Thirty magnets line the inside of a turning motor housing. This ring carries them and closes their magnetic circuit. Heights are from the shoulder in the housing on which the ring stands.

- Housing: aluminium, bore 113.2 up to 37.5. Above that is a sealing bore of 114, which the ring passes in assembly and must not scratch.
- Magnets: 3 thick, inner faces at radius 50.5, 9.2 wide there, from 2.5 to 35.5. They alternate in polarity and give about 1 T in the gap.
- A plastic spacer 1.5 thick lies at each end of the magnets, and the lower one needs a stop.
- Standing parts inside reach radius 50.
- Torque 15 N m; the housing warms to 85 C.
- Damp can reach it before the housing is closed.
- Yearly need: 6,000.

The ring must conduct flux, so it is steel. S235 tube is cheap, and turning outside and bore in one chucking keeps them concentric. Zinc plating stops rust.

Magnets and glue set the bore at 107. The outside is 113.28, which leaves a wall of 3.1. Half a magnet's flux passes through it: 4.6 mm x 1 T / 3.1 mm = 1.5 T, just below saturation.

The outside gives a press of 0.08 in the housing and still passes the sealing bore with 0.36 all round, before knurling. Between 20 and 85 C the aluminium outgrows the steel by about 0.07, so the lathe also rolls a straight knurl, which keeps its grip when the press has nearly gone. Its 222 ridges run from 27.5 to 35.5, within the housing's narrower bore. Over 0.36 high they would scratch the sealing bore, so they stand 0.15 proud of the outside, give or take 0.05. That still bites at least 0.1 at 85 C and leaves at least 0.16 all round in the sealing bore.

A ledge at the lower end, 1 high and 1 deep, stops the spacer and sets the magnets' height. The upper bore edge is chamfered to lead magnets in, and the lower outside tapers to start the press.

The model, in CadQuery:

```python
"""Back iron. The housing's shoulder, on which it stands, is at z = 12.5."""

import cadquery as cq

LEAD_IN = 0.5
NOSE = 0.2  # in the corners of bores
STATOR_R = 50
AIR_GAP = 0.5
STACK_Z = 15
MAGNET_T = 3
COMB_T = 1.5
IRON_IN_R, IRON_R, IRON_PRESS = STATOR_R + AIR_GAP + MAGNET_T, 56.6, 0.08
IRON_Z0, IRON_Z1, LEDGE_Z, IRON_LEDGE = 12.5, 50, STACK_Z - COMB_T, 1
IRON_KNURL = (40, 48)  # straight knurl from and to: it keeps its bite when the hot housing has outgrown the press
KNURL_H, KNURL_RIDGES = 0.15, 222  # proud of the outside, within 0.05, at a pitch of 1.6

outer, ledge = IRON_R + IRON_PRESS / 2, IRON_IN_R - IRON_LEDGE
root = 0.1  # of each ridge, sunk in the ring so that the two join
ridge = (
    cq.Workplane("XY", origin=(0, 0, IRON_KNURL[0]))
    .polyline([(outer - root, -KNURL_H - root), (outer + KNURL_H, 0), (outer - root, KNURL_H + root)])
    .close()
    .extrude(IRON_KNURL[1] - IRON_KNURL[0])
)
ridges = cq.Workplane("XY").polarArray(0, 180 / KNURL_RIDGES, 360, KNURL_RIDGES).eachpoint(ridge)

iron = (
    cq.Workplane("XZ")
    .moveTo(ledge, IRON_Z0)
    .lineTo(outer - 0.4, IRON_Z0)
    .lineTo(outer, IRON_Z0 + 1)
    .lineTo(outer, IRON_Z1 - LEAD_IN)
    .lineTo(outer - LEAD_IN, IRON_Z1)
    .lineTo(IRON_IN_R + LEAD_IN, IRON_Z1)
    .lineTo(IRON_IN_R, IRON_Z1 - LEAD_IN)
    .lineTo(IRON_IN_R, LEDGE_Z + NOSE)
    .tangentArcPoint((-NOSE, -NOSE))
    .lineTo(ledge, LEDGE_Z)
    .close()
    .revolve(360, (0, 0), (0, 1))
    .union(ridges)
)

result = iron
```
